Inside a robot's wrist, a hollow shaft takes drive from a removable splined shaft to a bevel gear, while a second, 14 mm shaft runs through it at 3,330 rpm. Measured from the wrist's centre, the keyed bevel gear (25 mm bore) sits from 35 to 52 mm, bearings of 25 × 47 × 12 and 35 × 47 × 7 start at 52 and 208 mm in a housing with a 42 mm bore between them, and a 32 mm lip seal lies from 216 to 223 mm. The male spline, module 0.8 with 30 teeth, slides in from the far end up to 261 mm; the inner shaft's 15 × 21 × 4 bearing belongs at 228 mm, with an 18 mm socket behind it up to 256 mm. It carries 13 N m at 2,080 rpm; 100 a year.

Stress is no issue: a 25 mm tube with a 16 mm bore sees 13,000 / 2,550 = 5 MPa in torsion. Fits and wear decide, so the material is 42CrMo4, with the spline socket and the seal track induction hardened, and the bearing seats and seal track ground. The seal's lip runs at 3.5 m/s, so its track needs at least 45 HRC.

The 16 mm bore leaves 1 mm round the inner shaft. The key seat still has 2 mm of steel under it.

Between the bearings the body is 38 mm across. That forms the shoulder for the 35 mm bearing and clears the housing by 2 mm.

The socket end is 32 mm outside, to suit the seal, and ends at 280 mm. Its teeth are 18 mm long, with a 4 mm relief behind them. The bore narrows to 16 mm further in, so no broach can be drawn through: the teeth are shaped, and the cutter runs out in the relief. The bore through the teeth is 22.9 mm, so the 21 mm inner bearing passes to its seat from the open end.

The stub is turned and drilled from both ends.

CAD program (CadQuery, mm):

```python
"""Outer stub. In the wrist, from the tube shaft to the large mitre gear; the wrist's lip seal runs on its socket."""

import math
import cadquery as cq

LEAD = 0.5  # lead-in chamfer of seats and spigots


class Gear:
    def __init__(self, module, teeth, width):
        self.module = module
        self.teeth = teeth
        self.width = width

    @property
    def pitch_r(self):
        return self.module * self.teeth / 2

    @property
    def tip_r(self):
        return self.pitch_r + self.module


class Key:
    """A parallel key, DIN 6885 A, sunk so deep in a shaft of diameter d."""

    def __init__(self, d, width, height, length, depth):
        self.d = d
        self.width = width
        self.height = height
        self.length = length
        self.depth = depth

    @property
    def floor(self):
        return self.d / 2 - self.depth


SLEEVE_X = (52, 215)
SLEEVE_BEARING_X = SLEEVE_X[1] - 7
TUBE_BORE = 16
JOURNAL_D = 25
TUBE_SPLINE = Gear(0.8, 30, 20)
SPLINE_RELIEF = 4
SOCKET_BORE = {TUBE_SPLINE: 22.9}
TUBE_KEY = Key(JOURNAL_D, 6, 4, 12, 2.5)
OUTER_STUB_X, OUTER_STUB_D, OUTER_SOCKET_D = (35, 280), 38, 32
STUB_BEARING_X = 228
SLEEVE_BEARING_D = 35
STUB_SEAT_D = 21
LARGE_BACK = 52
STUB_KEY_Z = (OUTER_STUB_X[0] + LARGE_BACK) / 2


def spun(profile):
    """The solid of an (r, z) profile about z."""
    return cq.Workplane("XZ").polyline(profile).close().revolve(360, (0, 0, 0), (0, 1, 0))


def keyseat(key, z):
    """The room for a key's seat toward +x, with the key's middle at z."""
    plane = cq.Plane(origin=(key.floor, 0, z), xDir=(0, 0, 1), normal=(1, 0, 0))
    return cq.Workplane(plane).slot2D(key.length, key.width).extrude(key.height)


def polar(r, angle):
    return r * math.cos(angle), r * math.sin(angle)


def half_tooth(gear, r, pitch_r, backlash):
    """Half the angle that a 20 degree involute tooth takes up at radius r."""
    base = pitch_r * math.cos(math.radians(20))
    roll = [math.acos(min(base / radius, 1)) for radius in (pitch_r, r)]
    return (math.pi * gear.module / 2 - backlash) / (2 * pitch_r) + math.tan(roll[0]) - roll[0] - math.tan(roll[1]) + roll[1]


def socket_outline(gear):
    """The outline of a spline's socket, with a gap on +x."""
    radii = [SOCKET_BORE[gear] / 2 - 0.1, *(gear.pitch_r + gear.module * h for h in (-0.4, 0.1, 0.6)), gear.tip_r + 0.2]
    flank = [(r, half_tooth(gear, r, gear.pitch_r, -0.02)) for r in radii]
    gap = [(r, -half) for r, half in flank] + flank[::-1]
    return [polar(r, 2 * math.pi * k / gear.teeth + angle) for k in range(gear.teeth) for r, angle in gap]


def cut_spline_socket(part, gear, mouth, depth, relief):
    """From its mouth down, with a lead-in; it has room under its teeth for the cutter to run out."""
    bore, wide, floor = SOCKET_BORE[gear] / 2, gear.tip_r + 0.5, mouth - depth
    return (
        part.cut(spun([(0, mouth), (wide, mouth), (bore, mouth - 1.5), (bore, floor), (0, floor)]))
        .cut(cq.Workplane("XY", origin=(0, 0, floor)).polyline(socket_outline(gear)).close().extrude(depth))
        .cut(cq.Workplane("XY", origin=(0, 0, floor - relief)).circle(wide).extrude(relief))
    )


(x0, x1), bore, r, body, socket = OUTER_STUB_X, TUBE_BORE / 2, JOURNAL_D / 2, OUTER_STUB_D / 2, OUTER_SOCKET_D / 2
front, rear, teeth = SLEEVE_X[0] + 12, SLEEVE_BEARING_X, TUBE_SPLINE.width - 2
floor, mouth = STUB_BEARING_X - 1, SOCKET_BORE[TUBE_SPLINE] / 2

stub = spun([(bore, x0), (r - LEAD, x0), (r, x0 + LEAD), (r, front), (r + 3, front), (body, front + 6), (body, rear), (SLEEVE_BEARING_D / 2, rear),
             (SLEEVE_BEARING_D / 2, rear + 7), (socket, rear + 8), (socket, x1 - 3), (socket - 1, x1), (bore, x1)])
stub = cut_spline_socket(stub, TUBE_SPLINE, x1, teeth, SPLINE_RELIEF)
stub = stub.cut(spun([(0, floor), (STUB_SEAT_D / 2, floor), (STUB_SEAT_D / 2, floor + 6), (mouth, floor + 8), (mouth, x1), (0, x1)]))  # for the bearing 6702, with room behind it
result = stub.cut(keyseat(TUBE_KEY, STUB_KEY_Z))
```
